Outer side plate of a two-wheel rocker, twenty a year. Zero is midway between the axles on the wheel side; x runs right and y up, seen from outside.

- Axles at x ±335: bearings 160 × 40, starting 15 mm from the wheel side, with 140 × 12 seals inboard.
- Bearing covers: spigots 4.8 deep, eight M12 × 35 bolts on 240, covers 15 thick.
- Chassis pin: 70 mm, at (0, −15). Its cover has four M12 on 100, at 45 degrees.
- Tie bar: 300 wide, 40 high, meets the wheel side at y −120.
- Stop pin M24 at (−110, 35); chain eye M6 at (−176, −22).

The pin presses down with 83 kN. The plate rocks 2 degrees about it. A fixed guard stands at x +525, and beyond ±515 the chassis comes down to y +102. The rail head is at y −165. Grit and water are about.

The bearing stack sets the thickness: 15 mm for seal and shoulder, 40 for the bearing and 5 for the cover's spigot make 60 mm. Strength follows easily. The pin's 83 kN between axles 670 mm apart gives 13.9 kN m, or 16 MPa across the pin bore of a plate 300 mm high.

It is flame-cut from S355. The tie is welded on first, and the bearing seats and pin bore are then milled in one set-up, because welding would pull finished bores out of line. The lower edge at −150 leaves 10 mm under the tie for its weld.

The plate is 1,036 mm long. Its ends step down to y +80: when it rocks, they rise by 518 × sin 2° = 18 mm, to 98, and still pass under the chassis at 102. The cover threads are 24 mm deep. The M24 thread goes right through, so that the stop pin can reach past the plate.

The model, in CadQuery:

```python
"""Rocker plate mirrored."""

import math
import cadquery as cq

BEARING_OD = 160
BEARING_W = 40
HOUSING_PLAY = 0.04
SEAL_OD = 140
SEAL_LIP_D = 134
SEAL_LIP = 2
COVER_PCD = 240
AXLE_X = 335
PIN_DROP = 15
ROCKER_X, ROCKER_H, SHOULDER_H, CROWN_X, ROCKER_R = 518, 150, 80, 455, 50
ROCKER_IN = 75
ROCKER_T = 60
ROCKER_OUT = ROCKER_IN + ROCKER_T
BEARING_IN = ROCKER_OUT - 5 - BEARING_W
PIN_D = 70
PIN_COVER_PCD = 100
STOP_PIN_AT = (110, 35)
CHAIN_EYE = (176, -22)
PITCH = {3: 0.5, 4: 0.7, 5: 0.8, 6: 1, 8: 1.25, 10: 1.5, 12: 1.75, 16: 2, 20: 2.5, 24: 3, 30: 3.5}  # ISO 261 coarse
BOTH = (-1, 1)


def polar(r, angle):
    return r * math.cos(math.radians(angle)), r * math.sin(math.radians(angle))


def bolt_circle(d, count, start=0, centre=(0, 0)):
    return [(centre[0] + x, centre[1] + y) for x, y in (polar(d / 2, start + k * 360 / count) for k in range(count))]


def turned(*corners):
    """A round piece about z, from its half section as (diameter, z)."""
    return cq.Workplane("XZ").polyline([(d / 2, z) for d, z in corners]).close().revolve(360, (0, 0), (0, 1))


def drill_point(d):
    return d / 2 / math.tan(math.radians(59))


def tapped(body, d, depth, places):
    """Blind threads: the core hole runs three pitches deeper."""
    core, core_depth = d - PITCH[d], depth + 3 * PITCH[d]
    thread = turned((0, 0), (d, 0), (d, -depth), (core, -depth), (core, -core_depth), (0, -core_depth - drill_point(core)))
    for place in places:
        body = body.cut(thread.translate(place))
    return body


def rocker_side(t):
    """A side plate with the seats for two seals, two bearings and the pin."""
    half = [(ROCKER_X, -ROCKER_H, ROCKER_R), (ROCKER_X, SHOULDER_H, 15), (CROWN_X + 30, SHOULDER_H, 15), (CROWN_X - 10, ROCKER_H, 40)]
    corners = half + [(-x, y, r) for x, y, r in reversed(half)]
    axles, housing, floor = [(s * AXLE_X, 0) for s in BOTH], BEARING_OD + HOUSING_PLAY, BEARING_IN - ROCKER_IN

    plate = cq.Workplane("XY").polyline([c[:2] for c in corners]).close().extrude(t)
    for x, y, r in corners:
        plate = plate.edges(cq.selectors.NearestToPointSelector((x, y, t / 2))).fillet(r)

    seat = turned((0, 0), (SEAL_LIP_D, 0), (SEAL_LIP_D, SEAL_LIP), (SEAL_OD, SEAL_LIP), (SEAL_OD, floor), (housing, floor), (housing, t - 1), (housing + 2, t), (0, t))
    for x, y in axles:
        plate = plate.cut(seat.translate((x, y, 0)))

    pin = turned((0, 0), (PIN_D, 0), (PIN_D, t - 1), (PIN_D + 2, t), (0, t))
    plate = plate.cut(pin.translate((0, -PIN_DROP, 0)))

    bolts = [p for axle in axles for p in bolt_circle(COVER_PCD, 8, centre=axle)] + bolt_circle(PIN_COVER_PCD, 4, 45, (0, -PIN_DROP))
    return tapped(plate, 12, 24, [(x, y, t) for x, y in bolts])


def make_rocker_plate():
    plate = tapped(rocker_side(ROCKER_T), 6, 12, [(*CHAIN_EYE, ROCKER_T)])
    return plate.cut(cq.Workplane("XY").pushPoints([STOP_PIN_AT]).circle(24 / 2).extrude(ROCKER_T))


shape = make_rocker_plate()

result = shape.mirror("YZ")
```
